Film runs over free-turning tubes, each on a fixed upright shaft between two 6 mm steel arms whose inner faces are 550 mm apart. The tube is 526 mm long and must sit from 2 to 528 mm above the lower arm, level with the rollers beside it; it turns on two 6000 bearings (10 x 26 x 8 mm) set flush in its ends, and an M5 screw through each arm holds the shaft. The worst-placed tube has film at 220 N on both sides, so up to 440 N; four shafts to a machine make 600 a year.

Six hundred a year suits bar work on a lathe, so this is bright 11SMnPb30, which cuts fast, zinc plated afterwards. Each end is faced and tapped M5, 14 mm deep; the shaft's length of 550 mm then spaces the arms.

The middle is 14 mm thick and ends in shoulders at 10 and 520 mm. They locate the bearings' inner rings, and so the tube's height. The seats measure 10.01 mm once plated, for a light press fit. Zinc 8 µm thick adds 0.016 mm to the diameter, so they are turned to 9.994 mm; turned to 10.01 mm, they would grip the rings too hard and take up the bearings' clearance.

The tube sits low, so the upper seat runs on for 22 mm past its bearing. That is the weak place: 220 N at each bearing gives about 212 N at the upper arm, and 212 x 26 mm / 98 mm³ = 56 MPa in the 10 mm section. The bar bears several times that.

CAD program (FreeCAD, mm):

```python
"""Idler shaft."""

import FreeCAD as App
import Part
from FreeCAD import Vector

BASE_Z = 55
TOP_Z = 650
END_PLAY = 1  # of the pair of arms, up and down in the machine
IDLER_L = 526
IDLER_RISE = 2
IDLER_BEARING = (10, 26, 8)
IDLER_SHAFT_D = 14
ARM_T = 6
ARM_GAP = 17
ARM_ZS = (BASE_Z + ARM_GAP - END_PLAY, TOP_Z - ARM_GAP - ARM_T)
IDLER_SPAN = ARM_ZS[1] - ARM_ZS[0] - ARM_T
UP = Vector(0, 0, 1)
DOWN = Vector(0, 0, -1)
PRESS = 0.01
PITCH = {3: 0.5, 4: 0.7, 5: 0.8, 6: 1, 8: 1.25, 10: 1.5, 12: 1.75, 20: 2.5}


def at(x, y, z, way=UP):
    """A place whose z axis points along way."""
    return App.Placement(Vector(x, y, z), App.Rotation(UP, way))


def tap_blind(shape, d, depth, *places):
    """A tapped blind hole; its core is drilled three pitches deeper."""
    core, floor = (d - PITCH[d]) / 2, -depth - 3 * PITCH[d]
    hole = turned((0, 0), (d, 0), (d, -depth), (2 * core, -depth), (2 * core, floor), (0, floor - 0.6 * core))
    return shape.cut([hole.transformed(place.toMatrix()) for place in places])


def half_section(*corners):
    """The face that is revolved about z, through (diameter, z) corners."""
    points = [Vector(d / 2, 0, z) for d, z in corners]
    return Part.Face(Part.makePolygon(points + points[:1]))


def turned(*corners):
    return half_section(*corners).revolve(Vector(0, 0, 0), UP, 360)


seat, _, width = IDLER_BEARING
seat_d = seat + PRESS
lead = 0.5
low, high = IDLER_RISE + width, IDLER_RISE + IDLER_L - width

# with a lead-in on each edge that a mating piece passes
shaft = turned(
    (0, 0),
    (seat_d - 2 * lead, 0),
    (seat_d, lead),
    (seat_d, low),
    (IDLER_SHAFT_D - 2 * lead, low),
    (IDLER_SHAFT_D, low + lead),
    (IDLER_SHAFT_D, high - lead),
    (IDLER_SHAFT_D - 2 * lead, high),
    (seat_d, high),
    (seat_d, IDLER_SPAN - lead),
    (seat_d - 2 * lead, IDLER_SPAN),
    (0, IDLER_SPAN),
)
shaft = tap_blind(shaft, 5, 14, at(0, 0, 0, DOWN), at(0, 0, IDLER_SPAN))

result = shaft
Part.show(result)
```
